A small servomotor (1.6 N m, up to 4,500 rpm, 3 N m brake) drives a robot's wrist through an HTD 5M belt, 9 mm wide and 315 mm long, to a 26-tooth pulley 85 mm away, whose only flange is on the side of the motor shaft's free end. This piece sits on the motor's 14 mm shaft, which has a 5 mm key and ends 26 mm beyond its shoulder with an M5 centre thread. The belt's middle runs 22.25 mm from that shoulder. Motor and pulley go in together through a 56 mm hole, and the belt is slipped on from the shaft's free end. 800 a year; dry, enclosed room.

The belt's length gives the tooth count: 315 − 2 × 85 = 145 mm is half of both pitch circumferences together, so 290 − 130 = 160 mm, or 32 teeth. The brake's 3 N m on a pitch radius of 25.5 mm pulls only 118 N, so 6061 is strong enough and keeps the rotor light.

It is turned, and the grooves are milled. A 26 mm hub, 15 mm long, carries the teeth out to the belt's line. They are 11.5 mm wide for the 9 mm belt. Only the motor side has a flange, 1.5 mm high and thick, because the belt comes from the other end, where the teeth have a lead-in. At that end the other pulley's flange keeps the belt from running off. The flange measures about 53 mm and passes the 56 mm hole.

The pulley is 28 mm long, 2 mm more than the shaft. A disc under an M5 screw can therefore press it against the shoulder, while the keyway carries the torque.

The model, in build123d:

```python
"""A5 motor pulley."""

import math
from dataclasses import dataclass
from build123d import *

Y = Vector(0, 1, 0)
Z = Vector(0, 0, 1)


def outline(corners):
    """A face on XY through corners (x, y); a third number rounds that corner, or chamfers it if negative."""
    ends, edges = [], []
    for before, corner, after in zip([corners[-1], *corners], corners, [*corners[1:], corners[0]]):
        at, size = Vector(*corner[:2]), corner[2] if len(corner) > 2 else 0
        back, on = (Vector(*before[:2]) - at).normalized(), (Vector(*after[:2]) - at).normalized()
        half = math.radians(back.get_angle(on)) / 2
        reach = size / math.tan(half) if size > 0 else -size
        crown = at + (back + on).normalized() * (size / math.sin(half) - size) if size > 0 else None
        ends.append((at + back * reach, crown, at + on * reach))
    for (start, crown, end), following in zip(ends, [*ends[1:], ends[0]]):
        if crown is not None:
            edges.append(Edge.make_three_point_arc(start, crown, end))
        elif (end - start).length > 1e-6:
            edges.append(Edge.make_line(start, end))
        if (following[0] - end).length > 1e-6:
            edges.append(Edge.make_line(end, following[0]))
    face = Face(Wire(edges))
    return face if face.normal_at().Z > 0 else -face


def oblong(x0, x1, y0, y1, r=0):
    return [(x0, y0, r), (x1, y0, r), (x1, y1, r), (x0, y1, r)]


def inset_corners(corners, inset):
    """The same outline, moved inward."""
    points = [Vector(*corner[:2]) for corner in corners]
    sense = math.copysign(1, sum(a.cross(b).Z for a, b in zip(points, [*points[1:], points[0]])))
    moved = []
    for before, point, after, corner in zip([points[-1], *points], points, [*points[1:], points[0]], corners):
        a, b = (point - before).normalized(), (after - point).normalized()
        radius = corner[2] if len(corner) > 2 else 0
        moved.append((*tuple(point + Z.cross(a + b) * (sense * inset / (1 + a.dot(b))))[:2], radius and max(radius - math.copysign(inset, sense * a.cross(b).Z), 0.5)))
    return moved


def prism(corners, at, length, draft=0):
    """An outline drawn out from a plane, narrowing by the draft; or a face on XY, drawn out straight."""
    face = corners if isinstance(corners, Face) else outline(corners)
    if not draft:
        return Solid.extrude(at * face, at.z_dir * length)
    far = outline(inset_corners(corners, abs(length) * math.tan(math.radians(draft))))
    return Solid.make_loft([at * face.outer_wire(), at.offset(length) * far.outer_wire()], ruled=True)


def machine(features):
    """Cuts the features from the part that is being built."""
    for feature in features:
        add(feature.cutters(), mode=Mode.SUBTRACT)


@dataclass(frozen=True)
class Motor:
    name: str
    side: float
    corner: float
    length: float
    flange: float
    pilot: float
    circle: float
    screw: int
    shaft: float
    shaft_length: float
    key: float
    torque: float
    grams: float


MOTOR_NAME = "AC servomotor {} kW 400 V {} N m at 3000 rpm, 4500 rpm at most, with 24 V brake {} N m, resolver and thermal protector"
WRIST_MOTOR = Motor(MOTOR_NAME.format(0.5, 1.6, 3), 72, 17, 181, 8, 60, 88, 5, 14, 30, 5, 1.6, 3500)
SHAFT_COLLAR = 4  # from a motor's flange to its shaft's shoulder


def turned(profile, features=()):
    """A turned piece from its half section, with what is drilled and milled afterwards."""
    with BuildPart() as part:
        with BuildSketch(Plane.XZ):
            add(outline(profile))
        revolve(axis=Axis.Z)
        machine(features)
    return part.part


def keyway(shaft, key):
    """The section of a hub's keyway toward +x: 2.2 mm deep for a 5 mm key, which stands 2 mm out of its shaft."""
    return oblong(0, shaft / 2 + 0.42 * key + 0.1, -key / 2, key / 2)


MOTOR_FACE = -136
BELT_PITCH = 5
PULLEY_FACE = 11.5
PULLEY_FLANGE = 1.5
MOTOR_PULLEY_TEETH = 32
A5_BELT_X = -115.5


@dataclass(frozen=True)
class Pulley:
    """An HTD 5M pulley along z: hub, flange, the teeth with a lead-in for the belt, and a collar if a bearing follows."""
    teeth: int
    bore: float
    hub: float
    hub_length: float
    key: float
    collar: float = 0

    @property
    def r(self):
        return round(self.teeth * BELT_PITCH / 2 / math.pi - 0.57, 2)

    @property
    def length(self):
        return self.hub_length + PULLEY_FLANGE + PULLEY_FACE + self.collar

    @property
    def profile(self):
        foot = self.hub_length + PULLEY_FLANGE
        collar = [(self.hub / 2, foot + PULLEY_FACE), (self.hub / 2, self.length, -0.3)] if self.collar else []
        return [(self.bore / 2, 0, -0.3), (self.hub / 2, 0, -0.3), (self.hub / 2, self.hub_length), (self.r + 1.5, self.hub_length), (self.r + 1.5, foot), (self.r, foot),
                (self.r, foot + PULLEY_FACE, -0.8), *collar, (self.bore / 2, self.length, -0.3)]


GROOVE = 3.2
GROOVE_DEPTH = 2.2
GROOVE_TIP = 0.5
MOTOR_HUB = -PULLEY_FLANGE - MOTOR_FACE - SHAFT_COLLAR
A5_MOTOR_PULLEY = Pulley(MOTOR_PULLEY_TEETH, WRIST_MOTOR.shaft, 26, A5_BELT_X + MOTOR_HUB, WRIST_MOTOR.key)


def groove_centres(r):
    """Of a groove's round bottom, along x, and of the rounded tip of the tooth beside it."""
    beside = GROOVE / 2 + GROOVE_TIP
    return r - GROOVE_DEPTH + GROOVE / 2, Vector(math.sqrt((r - GROOVE_TIP) ** 2 - beside ** 2), beside)


def pulley_groove(r):
    """One groove along +x."""
    half, (foot, centre) = GROOVE / 2, groove_centres(r)
    out, flip = centre.normalized(), lambda p: Vector(p.X, -p.Y)
    tip = [centre - Y * GROOVE_TIP, centre + (out - Y).normalized() * GROOVE_TIP, centre + out * GROOVE_TIP]
    rim = [tip[2], out * (r + 1), flip(out * (r + 1)), flip(tip[2])]
    edges = [Edge.make_three_point_arc((foot, -half), (foot - half, 0), (foot, half)), Edge.make_line((foot, half), tip[0]), Edge.make_three_point_arc(*tip),
             *(Edge.make_line(a, b) for a, b in zip(rim, rim[1:])), Edge.make_three_point_arc(*map(flip, tip[::-1])), Edge.make_line(flip(tip[0]), (foot, -half))]
    return Face(Wire(edges))


size = A5_MOTOR_PULLEY

with BuildPart() as part:
    add(turned(size.profile))
    with BuildSketch(Plane.XY.offset(size.length - size.collar)):
        with PolarLocations(0, size.teeth):
            add(pulley_groove(size.r + 0.005))
    extrude(amount=PULLEY_FACE, dir=-Z, mode=Mode.SUBTRACT)
    add(prism(keyway(size.bore, size.key), Plane.XY, size.length), mode=Mode.SUBTRACT)

result = part.part
```
